The waist frame of a gait trainer has a flat deck with moving links under it. This part closes the front of the frame and stiffens the deck. Positions are from the hip axis and the machine's middle.

- It stands under the deck's front edge and flush with it: an arc of 240 mm radius centred 12.2 mm behind the hip axis, then straight sides running back at 35°, then corners of 12 mm radius at 356.9 mm each side.
- Behind the corners it lies on the outer faces of two sleeves, 353.9 mm each side, which reach 28.6 mm ahead of the hip axis. Side plates cover the same faces from 5 mm ahead of the axis rearward.
- Guards close the frame 50 mm below the deck's underside.
- A table shelf, 250 mm wide, joins its middle 23 mm below the deck and loads it with 37 N m.
- Hands touch it; it is wiped daily.
- 150 a year.

One strip can go right round the front, so no joint falls where hands rest. It is S355 sheet, 3.04 mm thick and 50 mm high, which fills the height between deck and guards.

The strip is cut flat. Its two ends are folded first, at the 12 mm corners, while the rest is still straight and lies flat in the brake. Then the middle is rolled to 240 mm. Each end runs on about 20 mm behind its corner, enough to hold in the brake and to weld to the sleeve. It stops 5 mm ahead of the hip axis.

The shelf tries to bend the strip away from the deck. Over 250 mm of width the section is 250 × 3.04² / 6 = 385 mm³, so 37 N m gives 96 MPa.

Left square as cut, the strip's lower edges would be sharp to the hands. Both are rounded by 0.5 mm, all the way round, while the strip is still flat. Between them 3.04 − 2 × 0.5 = 2.04 mm stays flat against the guards.

The part in CadQuery (millimetres):

```python
"""Front skirt. Origin on the machine's middle, at the strip's mid-height, 50 mm above the hip axis; -y is forward."""

from math import cos, radians, sin, tan
import cadquery as cq

SHEET = 3.04
POST_X = 338
SKIRT_HEIGHT = 50
EDGE_R = 0.5  # on both lower edges, for the hands
SLEEVE_W = 31.75
SIDE_X = POST_X + SLEEVE_W / 2
EDGE_X = SIDE_X + SHEET
CORNER_Y = -33
CORNER_R = 12
RETURN_Y = -5
BOW_ANGLE = 35
BOW_R = 240
BOW_Y, CORNER_CENTRE = (CORNER_Y - (SIDE_X - x) * tan(radians(BOW_ANGLE)) + r / cos(radians(BOW_ANGLE)) for x, r in ((0, BOW_R), (EDGE_X - CORNER_R, CORNER_R)))


def polar(centre, r, angle):
    return centre[0] + r * cos(radians(angle)), centre[1] + r * sin(radians(angle))


def outline(inset=0):
    """The area behind the skirt's front, closed straight across the returns."""
    left, bow, right = (CORNER_R - EDGE_X, CORNER_CENTRE), (0, BOW_Y), (EDGE_X - CORNER_R, CORNER_CENTRE)
    corner_r, bow_r = CORNER_R - inset, BOW_R - inset
    swing = 90 - BOW_ANGLE
    return (
        cq.Workplane("XY")
        .moveTo(inset - EDGE_X, RETURN_Y)
        .lineTo(*polar(left, corner_r, 180))
        .threePointArc(polar(left, corner_r, 180 + swing / 2), polar(left, corner_r, 180 + swing))
        .lineTo(*polar(bow, bow_r, 180 + swing))
        .threePointArc(polar(bow, bow_r, -90), polar(bow, bow_r, -swing))
        .lineTo(*polar(right, corner_r, -swing))
        .threePointArc(polar(right, corner_r, -swing / 2), polar(right, corner_r, 0))
        .lineTo(EDGE_X - inset, RETURN_Y)
        .close()
    )


skirt = (
    outline().extrude(SKIRT_HEIGHT / 2, both=True)
    .cut(outline(SHEET).extrude(SKIRT_HEIGHT / 2, both=True))
    .faces("<Z").edges("not >Y").fillet(EDGE_R)  # not across the welded ends
)

result = skirt
```
